- Carries five pieces of labware past a pipetting head, sliding 280 mm each way.
- Datum: middle of its rail's mounting face; x right, y back, z up.
- Ware: 127.76 x 85.48 mm, placed by hand at x 0, ±138 and ±276, standing at z 8.
- Rail, underneath: 24 x 694 mm, M4 screws every 40 mm. Its two carriages, 46 mm long and 40 mm wide, stay under the head, 88 mm apart.
- Rack, underneath: 12 x 8 x 598 mm, back face at y 45, M3 screws every 138 mm at y 40.
- Pinion, staying under the head at (0, 25): module 1, 18 teeth, 20 mm across the tips, reaching up to z -1.
- Rubber stops, M3, at (±351, 16). With the left one out, the deck must slide off rightward.
- Inductive sensor under the head, at y -19, z -2.5: signals when the leftmost ware is there.
- M6 locking plunger at (106, 53).
- Free room down to z -9.
- Loads: 1,000 N under the head; 30 N at the run-out end; 6.3 kg with ware.
- 70% ethanol. Yearly need: 200.

The deck is one 720 x 124 x 20 mm piece of 6061-T6, milled and then anodised against ethanol.

- **Nests:** 128.4 x 86.2 mm and 3 mm deep, about 0.3 mm clear round the ware, with a 0.8 mm lead-in. Holes of 6 mm relieve the corners, which a round cutter cannot square.
- **Channel underneath:** the rail lies against a 2 mm shoulder and the rack against the back wall. Cut in one set-up, the two stay parallel and the pinion's mesh stays even. The floor under the nests is still 8 mm thick.
- **Left end open**, so the carriages can leave the channel when the deck is taken off.
- **Homing:** a 10 mm hole at x -276 takes the metal away from the sensor.
- **Strength:** with the deck run out, 30 N at 596 mm and 5.2 kg of overhang at 298 mm bend it with 33 N·m. A section through a nest has about 3,600 mm³: 33,000 / 3,600 = 9 MPa, without the rail's help.

The model, in CadQuery:

```python
"""Deck, about the middle of its underside; the brief's datum, the rail's mounting face, is at z 9 here."""

import cadquery as cq


def pair(half, about=0):
    return [about - half, about + half]


def row(pitch, count, about=0):
    return [about + pitch * (k - (count - 1) / 2) for k in range(count)]


def about_each(half, middles):
    return [v for middle in middles for v in pair(half, middle)]


def grid(xs, ys):
    return [(x, y) for x in xs for y in ys]


NEST_L, NEST_W, NEST_DEPTH, NEST_RELIEF, NEST_LEAD = 128.4, 86.2, 3, 6, 0.8
STATIONS = row(138, 5)
NEST_CORNERS = grid(about_each(NEST_L / 2 - 1, STATIONS), pair(NEST_W / 2 - 1))
GUIDE_WIDTH, GUIDE_HEIGHT, GUIDE_PITCH, GUIDE_HOLES, GUIDE_CAR_L = 24, 8.5, 40, 17, 46
RAIL_SINK = 4.5
DECK_L, DECK_W, DECK_T, DECK_R = 720, 124, 20, 4
DECK_TRAVEL = 280
DECK_CARS, CHANNEL_DEPTH, CHANNEL_FRONT, CHANNEL_R, SHOULDER_H = pair(44), 9, -26, 5.5, 2
BUMPER_D, BUMPER_H, BUMPER_Y = 8, 6, 16
BUMPER_X = DECK_CARS[1] + DECK_TRAVEL + (GUIDE_CAR_L + BUMPER_D) / 2
CHANNEL_ENDS = (-DECK_L / 2 - 2 * CHANNEL_R, BUMPER_X + BUMPER_D / 2 + 0.5)  # open to the left: with that bumper out, the deck slides off for cleaning
MODULE = 1
TEETH = 18
PINION_Y = 25
RACK_W = 12
RACK_H = 8
RACK_Y = PINION_Y + MODULE * TEETH / 2
CHANNEL_BACK = RACK_Y - MODULE + RACK_W
CHANNELS = [(CHANNEL_FRONT, CHANNEL_DEPTH - SHOULDER_H), (-GUIDE_WIDTH / 2, CHANNEL_DEPTH)]  # front, depth; the deeper one's walls place rail and rack
DECK_SENSOR, HOME_HOLE, HOME_DEPTH = (0, -19), 10, 11
HOME_AT = (DECK_SENSOR[0] + STATIONS[0], DECK_SENSOR[1])
LOCK_AT = (106, 53)
LOCK_D = 6
PITCH = {3: 0.5, 4: 0.7}
SCREWS = {  # d, length, places, height of the head's seat
    "Deck rail screw": (4, 8, grid(row(GUIDE_PITCH, GUIDE_HOLES), [0]), CHANNEL_DEPTH - GUIDE_HEIGHT + RAIL_SINK),
    "Rack screw": (3, 8, grid(row(138, 5), [CHANNEL_BACK - 5]), CHANNEL_DEPTH - RACK_H + 4),
    "Bumper screw": (3, 12, grid(pair(BUMPER_X), [BUMPER_Y]), CHANNEL_DEPTH - BUMPER_H),
}


def holes(spots, d, depth, z=0):
    """Round cutters from that height up, or down if the depth is negative."""
    return cq.Workplane("XY", origin=(0, 0, z)).pushPoints(spots).circle(d / 2).extrude(depth)


def tap(name):
    """Tapped holes, 1.5 pitches deeper than the screws reach."""
    d, length, spots, z = SCREWS[name]
    return holes(spots, d, length + 1.5 * PITCH[d], z)


def channel(front, depth):
    """A channel under the deck"""
    return (
        cq.Workplane("XY", origin=(sum(CHANNEL_ENDS) / 2, (front + CHANNEL_BACK) / 2, 0))
        .box(CHANNEL_ENDS[1] - CHANNEL_ENDS[0], CHANNEL_BACK - front, depth, centered=(True, True, False))
        .edges("|Z")
        .fillet(CHANNEL_R)
    )


deck = (
    cq.Workplane("XY")
    .box(DECK_L, DECK_W, DECK_T, centered=(True, True, False))
    .edges("|Z")
    .fillet(DECK_R)
)
nests = (
    cq.Workplane("XY", origin=(0, 0, DECK_T))
    .pushPoints(grid(STATIONS, [0]))
    .rect(NEST_L, NEST_W)
    .extrude(-NEST_DEPTH)
)
inner = (DECK_L / 2 - DECK_R, DECK_W / 2 - DECK_R)
deck = (
    deck.cut(nests)
    .faces(">Z")
    .edges(cq.selectors.BoxSelector((-inner[0], -inner[1], DECK_T - 1), (inner[0], inner[1], DECK_T + 1)))
    .chamfer(NEST_LEAD)
)
deck = deck.cut(holes(NEST_CORNERS, NEST_RELIEF, -NEST_DEPTH, DECK_T))
for front, depth in CHANNELS:
    deck = deck.cut(channel(front, depth))
deck = deck.cut(holes([HOME_AT], HOME_HOLE, HOME_DEPTH))
deck = deck.cut(holes([LOCK_AT], LOCK_D, DECK_T))
for name in SCREWS:
    deck = deck.cut(tap(name))

result = deck
```
